- Carries two free rollers side by side in the boot of a toy robot.
- All places are measured along the axle from its middle.
- Boot: a blind bore of 2.15 mm on each side, from 22.6 to 25.2 mm. The boot's halves close over the ends.
- Rollers: 20 mm across, one each side. The bore is 2.12 mm at its narrowest, 11.1 mm out. The inner faces lie at 0.8 mm and must never touch each other. Each has a moulding mark in that face from 3 mm radius outward, which nothing should rub.
- A child may press on the boot with 110 N, so 55 N comes up through each roller. Take it midway along the roller.
- Speed is low; dust and hair from the floor get in.
- Quantity: 400,000 a year.

With 55 N acting 11.5 mm from the boot's wall, a 2 mm axle sees 55 x 11.5 / 0.785 = 805 MPa. Soft wire would stay bent, so I use boron bolt steel, toughened. Its yield is only a little higher, and the press test has to confirm it.

The rollers need a spacer. A collar headed on the wire does that without a loose washer: 3.6 mm across and 1.3 mm long, it keeps the two faces apart and stays inside the moulding marks. At this volume heading also wastes no steel, where turning would cut the whole length down from 3.6 mm bar.

The axle is 50 mm long, 0.2 mm short of the bore's floor at each end, and needs no clip. Both ends are pointed to find the rollers and the bores.

The part in build123d (millimetres):

```python
"""Roller axle."""

from build123d import *

AXLE_D, AXLE_L, AXLE_COLLAR, ROLLER_WEB = 2, 50, 3.6, 0.8
RUN = 0.15


def shaft_profile(foot, *steps):
    """From its foot up, through steps given as diameter and upper end; both ends are pointed."""
    corners, z = [], foot
    for d, end in steps:
        corners, z = corners + [(d / 2, z), (d / 2, end)], end
    (low, _), *middle, (high, top) = corners
    return [(0, foot), (low - 0.25, foot), (low, foot + 0.4), *middle, (high, top - 0.4), (high - 0.25, top), (0, top)]


def roller_axle_profile():
    """Its collar keeps the two rollers apart."""
    collar = ROLLER_WEB - RUN
    return shaft_profile(-AXLE_L / 2, (AXLE_D, -collar), (AXLE_COLLAR, collar), (AXLE_D, AXLE_L / 2))


profile = roller_axle_profile()

with BuildPart() as piece:
    with BuildSketch(Plane.XZ):
        Polygon(*profile, align=None)
    revolve(axis=Axis.Z)

result = piece.part
```
